- Turns a robot arm's line through a right angle, from the elbow joint to the forearm tube.
- Datum: the forearm's axis is x, the elbow's axis is z, and they cross at the origin.
- Elbow side: face at z = 56, pointing along +z. It takes a spigot 89.9 × 6.5 mm, ten M4 on a 100 mm circle (every 30°, but none on the x axis), and a radial M3 alignment screw toward −x, 4.3 below the face. The joint there is 118 mm across.
- Forearm side: tube 74 mm outside, bored 69 mm for 25 mm, its end at x = 66, to be bonded. A 4 mm dowel enters 12 mm from that end, on the +z side.
- Wires pass from face to tube and are fetched by hand.
- Torque about z: 150 N m peak, 212 in an emergency stop.
- No sharp edges; people work beside it.
- 1,500 a year.

The inside has to bend with the outside. Straight slides would leave thick metal in the corner, so I cast A356 in a metal die round a sand core, which keeps the wall near 3.6 mm and leaves a wide passage for hands and wires.

The skin flows from a 116 mm round at the elbow to 74 mm at the tube, flush with it and without edges. Under the elbow face the casting keeps a ring 13 mm deep and 13 mm wide for pilot and threads.

The forearm end is a machined plug, 68.92 mm across and 24 mm long, with a shoulder at x = 66 and a reamed hole for the dowel. Cored to 61.8 mm, it has a section modulus of 11,400 mm³. Even the full 212 N m gives only 19 MPa there, against 90 for the metal as cast, so it needs no heat treatment.

The part in CadQuery (millimetres):

```python
"""Elbow piece."""

from math import cos, pi, sin

import cadquery as cq

WRIST_OFFSET = 109.15  # from axis 1 sideways to axis 5
LARGE = dict(  # sizes of the large joint
    neck_d=116,  # housing
    port=70.5, face=-65.35,  # port face; output face
    flange_t=3, thread=4, coupling_circle=100, coupling_pitch=30, coupling_screw=12,  # output flange and its screws
    key_at=4.3,  # alignment screw
    spigot_d=90, spigot_h=6.5,  # the flange's pilot
)
SMALL = dict(port=45, face=-49.65)  # the small joint's port face and output face
STOCK = 1
BOND = 0.08
PLUG_L = 24
TUBE_PIN, TUBE_PIN_L, TUBE_PIN_AT = 4, 6, 12  # a flush dowel clocks and locks each bonded plug, so that axes 2, 3 and 4 are parallel
FORE_TUBE_D = 74
FORE_TUBE_BORE = 69
FORE_START = 66
ELBOW_STEP = LARGE["port"] - LARGE["face"] + SMALL["port"] - SMALL["face"] - WRIST_OFFSET  # from the upper arm back to the forearm
ELBOW_FACE = ELBOW_STEP + LARGE["face"]
ELBOW_WALL, ELBOW_RING = 3.6, 13
ELBOW_ROWS = ((58, 52, -58, 42, 58), (58, 48, -55, 25, 57), (58.3, 44.5, -44, 4, 54), (59, 41.5, -25, -15, 50), (60.5, 39, 2, -28.5, 45), (63, 37.5, 34, -35.5, 40))
PITCH = {3: 0.5, 4: 0.7}
KEY_SEAT = 1.2


def closed_spline(points):
    edge = cq.Edge.makeSpline(points, periodic=True, parameters=list(range(len(points) + 1)))
    return cq.Wire.assembleEdges([edge])


def elbow_loft(inset):
    big, small = LARGE["neck_d"] / 2, FORE_TUBE_D / 2
    wires = []
    for xi, zi, xo, zo, half in (
        (big, ELBOW_FACE + STOCK, -big, ELBOW_FACE + STOCK, big),
        *ELBOW_ROWS,
        (FORE_START, small, FORE_START, -small, small),
    ):
        middle = cq.Vector((xi + xo) / 2, 0, (zi + zo) / 2)
        across = cq.Vector((xi - xo) / 2, 0, (zi - zo) / 2)
        across = across - across.normalized() * inset
        wires.append(closed_spline([
            middle + across * cos(k * pi / 16) + cq.Vector(0, (half - inset) * sin(k * pi / 16), 0)
            for k in range(32)
        ]))
    return cq.Workplane(obj=cq.Solid.makeLoft(wires))


def elbow_skin():
    plug = (
        cq.Workplane("YZ", origin=(FORE_START, 0, 0))
        .circle(FORE_TUBE_BORE / 2 + STOCK)
        .extrude(PLUG_L + STOCK)
    )
    return elbow_loft(0).union(plug)


def elbow_core(prints=15):
    """The sand core, with a print through each end"""
    under, before = ELBOW_FACE - ELBOW_RING, FORE_START - 14
    room = cq.Workplane("XY", origin=(before - 100, 0, under - 100)).box(200, 200, 200)
    port_print = (
        cq.Workplane("XY", origin=(0, 0, under - 8))
        .circle(LARGE["spigot_d"] / 2 - STOCK)
        .extrude(8 + ELBOW_RING + STOCK + prints)
    )
    plug_print = (
        cq.Workplane("YZ", origin=(before - 2, 0, 0))
        .circle(FORE_TUBE_BORE / 2 - ELBOW_WALL)
        .extrude(FORE_START - before + 2 + PLUG_L + STOCK + prints)
    )
    return elbow_loft(ELBOW_WALL).intersect(room).union(port_print).union(plug_print)


def port_bore():
    r, depth = LARGE["spigot_d"] / 2, LARGE["spigot_h"] + 0.5
    return (
        cq.Workplane("XZ", origin=(0, 0, ELBOW_FACE))
        .polyline([(0, 0), (r + 0.5, 0), (r, -0.5), (r, -depth), (0, -depth)])
        .close()
        .revolve(360, (0, 0), (0, 1))
    )


def elbow_plug():
    """What is cut away round the plug for the forearm tube, from its shoulder."""
    r = (FORE_TUBE_BORE - BOND) / 2
    return (
        cq.Workplane("XZ", origin=(FORE_START, 0, 0))
        .polyline([
            (0, r), (0, r + 5), (PLUG_L + 2, r + 5), (PLUG_L + 2, 0),
            (PLUG_L, 0), (PLUG_L, r - 0.8), (PLUG_L - 0.8, r),
        ])
        .close()
        .revolve(360, (0, 0), (1, 0))
    )


part = (
    elbow_skin()
    .cut(elbow_core())
    .cut(cq.Workplane("XY", origin=(0, 0, ELBOW_FACE + 10)).box(200, 200, 20))
    .cut(port_bore())
    .cut(elbow_plug())
)

# coupling screws
thread = LARGE["thread"]
thread_depth = LARGE["coupling_screw"] - LARGE["flange_t"] + 0.7
coupling_places = [
    (LARGE["coupling_circle"] / 2 * cos(a * pi / 180), LARGE["coupling_circle"] / 2 * sin(a * pi / 180))
    for a in range(LARGE["coupling_pitch"], 360, LARGE["coupling_pitch"])
    if a != 180
]
coupling = cq.Workplane("XY", origin=(0, 0, ELBOW_FACE)).pushPoints(coupling_places)
part = (
    part
    .cut(coupling.circle((thread - PITCH[thread]) / 2).extrude(-(thread_depth + 2.5 * PITCH[thread])))
    .cut(
        cq.Workplane("XY", origin=(0, 0, ELBOW_FACE))
        .pushPoints(coupling_places)
        .circle(thread / 2)
        .extrude(-thread_depth)
    )
)

# alignment screw
neck_r, key_z = LARGE["neck_d"] / 2, ELBOW_FACE - LARGE["key_at"]
part = part.cut(
    cq.Workplane("YZ", origin=(-neck_r - 0.5, 0, key_z))
    .circle(3 / 2)
    .extrude((LARGE["neck_d"] - LARGE["spigot_d"]) / 2 + 0.7)
)

# alignment screw seat
part = part.cut(
    cq.Workplane("YZ", origin=(-neck_r - 4, 0, key_z))
    .circle(6.2 / 2)
    .extrude(4 + KEY_SEAT)
)

# tube pins
part = part.cut(
    cq.Workplane("XY", origin=(FORE_START + TUBE_PIN_AT, 0, FORE_TUBE_BORE / 2))
    .circle(TUBE_PIN / 2)
    .extrude(-TUBE_PIN_L)
)

result = part
```
